We need 5,000 plungers a year that pass the force of a spring stack, up to 2.7 kN, to the PTFE packing of a gas valve. Heights count from the packing's top, an annulus 11 mm outside and 7 inside. The packing's 11 mm bore continues up to 0.65 mm, then flares to 11.6 at 1.15, where a 13 mm chamber begins, and the plunger must be able to sink 0.55 mm as the packing creeps. Through the middle runs a stem, 7 mm up to 1.15, then a 45° cone to 5.94; the plunger must stop it after 0.15 mm of lift against 660 N, and may push it down by up to 0.4 mm. The springs above are 12.5 mm across and press at their outer edge, and the part goes in through an M14 × 1 thread.

The springs press outside the packing's bore, so the gland is a plunger with a flange. The plunger is 10.94 mm and its bore 7.06, which leaves 0.03 mm all round, little room for hot PTFE to squeeze through.

The flange is 12.8 mm, enough for the springs and just small enough for the M14 × 1 thread's 12.9 mm minor diameter. Its underside is at 1.8 mm, so it can sink 0.65 before it meets the chamber's floor. After 0.15 the gland's cone lands on the stem's and pushes the stem down with it; the stem's 0.4 makes 0.55 in all, just the sink that is needed. The springs load it 0.78 mm outside the plunger: 2,700 N round that edge bends the 1.2 mm flange to about 255 MPa. Annealed 316 would yield at roughly 205, so it is turned from cold-drawn bar, which yields at 450.

Inside, the bore narrows at 45° to 6 mm. This cone matches the stem's and catches it after 0.15 mm of lift.

The model, in OpenSCAD:

```openscad
// Gland. A plunger for the cavity, with a flange for the springs and a conical seat over the stem's shoulder.

$fn = 96;

CAVITY_D = 11;
TRUNNION_D = 7;
STEM_D = 6;
TRUNNION_TOP = 5.4;
PACKING_H = 8.5;
PLAY = 0.06;
// gland and ball stem are of cold-drawn bar, yield 450 MPa
GLAND_H = 3;
FLANGE_D = 12.8;
FLANGE_H = 1.2;
END_FLOAT = 0.15;  // the stem can rise this far before its shoulder seats in the gland
SHOULDER_H = (TRUNNION_D - STEM_D + PLAY) / 2;
THRUST_Z = TRUNNION_TOP + END_FLOAT - PLAY / 2 - PACKING_H / 2;  // where the gland's seat begins

plunger = (CAVITY_D - PLAY) / 2;
flange = FLANGE_D / 2;
trunnion = (TRUNNION_D + PLAY) / 2;
stem = STEM_D / 2;

rotate_extrude()
    polygon([
        [trunnion, 0],
        [plunger, 0],
        [plunger, GLAND_H - FLANGE_H],
        [flange, GLAND_H - FLANGE_H],
        [flange, GLAND_H],
        [stem, GLAND_H],
        [stem, THRUST_Z + SHOULDER_H],
        [trunnion, THRUST_Z]
    ]);
```
